Round the 250 mm quartz discharge cup of an ion source, which reaches 450 °C, a cooled cylinder must take up the radiated heat, 2 kW at the very most, and keep it from the outer shroud of 407 bore. Heights count from the front face of the 304L back plate, which has a groove 1 deep between radii of 198.2 and 200.3 for the cylinder's foot; a hot ring 390 across lies at the front, at 182. A 6.35 mm 304L water tube lies against the inside in four turns from 24 to 168, touching at a radius of 198.45, but its straight ends reach 198.7 about 3° beyond the winding's start and finish, at -3° and 24 high and at +3° and 168 high; everything stands in vacuum, and 40 are made a year.

At 40 a year a cylinder this size is cheapest from sheet: 304L, laser cut, rolled to 400 outside and seam welded. The same steel in tube and plate lets it be brazed to one and welded to the other, and they grow alike. The inside is sprayed with black ceramic over the tube, because bright steel would reflect much of the heat back to the cup.

The wall is 1.5. If all 2 kW arrived, the inside would take 2,000 / 0.223 = 9,000 W/m² on average. Midway between turns, 18 mm from the water, the steel would then be 9,000 × 0.018² / (2 × 15 × 0.0015) = 65 K hotter than at the tube, which it stands easily. Beyond the winding's ends more steel is bare. Just past the finish the last turn lies at 132, 46 mm from the front edge, and the same sum gives 9,000 × 0.046² / (2 × 15 × 0.0015) = 420 K; at the foot up to 60 mm is bare, but there heat also flows into the back plate. Neither strip can get hotter than the cup's 450 °C, which 304L stands in vacuum, and a whole rim 430 K warmer would grow by 200 × 0.000017 × 430 = 1.5 in radius, within the 3.5 to the shroud.

Two 16 mm holes let the tube's straight ends through where they would press on the shell and hold the turns off it. They lie over 40° from the seam.

The length of 179 ends 4 mm short of the hot ring.

The part in build123d (millimetres):

```python
"""Liner. Its foot is at z = 0, 1 below the back plate's front face; the levels in the constants count from 18 below that face."""

from build123d import *

STATIONS = 8  # default count of places in a ring
BETWEEN = 180 / STATIONS
SEAM_ANGLE, SEAM_GAP = 315, 0.2  # TIG seam
BACK_Z, BACK_T = 6, 12
LINER_D, LINER_T, LINER_L, LINER_SEAT = 400, 1.5, 179, 1
LINER_PITCH, LINER_TURNS, LINER_TUBE_Z = 36, 4, 42
LINER_RELIEF_D, LINER_RELIEF_ANGLE = 16, 2.5  # holes where the tube's straight ends would touch
BACK_FRONT_Z = BACK_Z + BACK_T
LINER_Z = BACK_FRONT_Z - LINER_SEAT


def angles(count, start=0):
    return [start + 360 * i / count for i in range(count)]


def radial(radius, z, count=STATIONS, start=BETWEEN):
    """Places on a cylinder, with their z pointing outward."""
    return [Rot(Z=a) * Pos(radius, 0, z) * Rot(Y=90) for a in angles(count, start)]


def rolled(diameter, thickness, length):
    with BuildPart() as shell:
        with BuildSketch():
            Circle(diameter / 2)
            Circle(diameter / 2 - thickness, mode=Mode.SUBTRACT)
            with PolarLocations(diameter / 2, 1, SEAM_ANGLE):
                Rectangle(4 * thickness, SEAM_GAP, mode=Mode.SUBTRACT)
        extrude(amount=length)
    return shell.part


LINER_TUBE_TOP = LINER_TUBE_Z + LINER_TURNS * LINER_PITCH
LINER_RELIEFS = [(-LINER_RELIEF_ANGLE, LINER_TUBE_Z - LINER_Z), (LINER_RELIEF_ANGLE, LINER_TUBE_TOP - LINER_Z)]

with BuildPart() as liner:
    add(rolled(LINER_D, LINER_T, LINER_L))
    for angle, z in LINER_RELIEFS:
        with Locations(radial(LINER_D / 2, z, 1, angle)):
            Hole(LINER_RELIEF_D / 2, 2 * LINER_T)

result = liner.part
```
